A sheet cover on a moving carriage needs support at one screw, or it drums and bends inward. The piece you design spans from the carriage's stainless steel plate to the cover's inner face. The two faces are parallel and 102.5 mm apart. An M5 x 10 screw comes through the 2 mm cover on the piece's axis.

As the carriage travels, the piece passes under a fixed shelf, whose underside is 8 mm above the screw's axis. Below, the cover has an inward lip whose top is 7 mm under that axis.

Assume someone leans on the cover with 100 N across the piece's free end. The space is enclosed but greasy. One goes into each of 150 machines a year.

Round bar is enough: one length, one thread, no orientation to watch when welding. I saw stainless 304 bar to 102.5 mm, so the cover lies flat when its screw is tightened.

The diameter is settled from two sides. The shelf and lip leave 8 mm above the axis and 7 mm below. A 10 mm bar keeps 3 mm and 2 mm of these. For strength, 100 N at the free end gives 100 x 102.5 / (π x 10³ / 32) = 104 MPa at the weld, about half the yield point. An 8 mm bar would see 204 MPa, which leaves no reserve.

The free end is tapped M5, 12 mm deep. The screw reaches 8 mm into it, past the 2 mm cover, and can't bottom. The wall around the thread is 2.5 mm.

The part in OpenSCAD (millimetres):

```openscad
// Tunnel post.

$fn = 96;

SKIN = 2;
BEAM_X0 = -268;
RAIL_STACK = 30;
SEAT_DEPTH = 1;
SKIM = 0.5;
RAIL_SEAT = BEAM_X0 + SEAT_DEPTH;
PLATE = 8;
FOOT_X1 = RAIL_SEAT - RAIL_STACK;  // the carriage plate's far face, where it is milled for the guides
FOOT_FACE = FOOT_X1 + SKIM;
FOOT_X0 = FOOT_FACE - PLATE;
TUNNEL_X = -409;
TUNNEL_POST_D = 10;
POST_LONG = FOOT_X0 - TUNNEL_X - SKIN;
THREAD_D = 5;  // M5, cut at its major diameter
THREAD_DEPTH = 12;
eps = 0.01;

difference() {
    cylinder(d = TUNNEL_POST_D, h = POST_LONG);
    translate([0, 0, -eps])
        cylinder(d = THREAD_D, h = THREAD_DEPTH + eps);
}
```
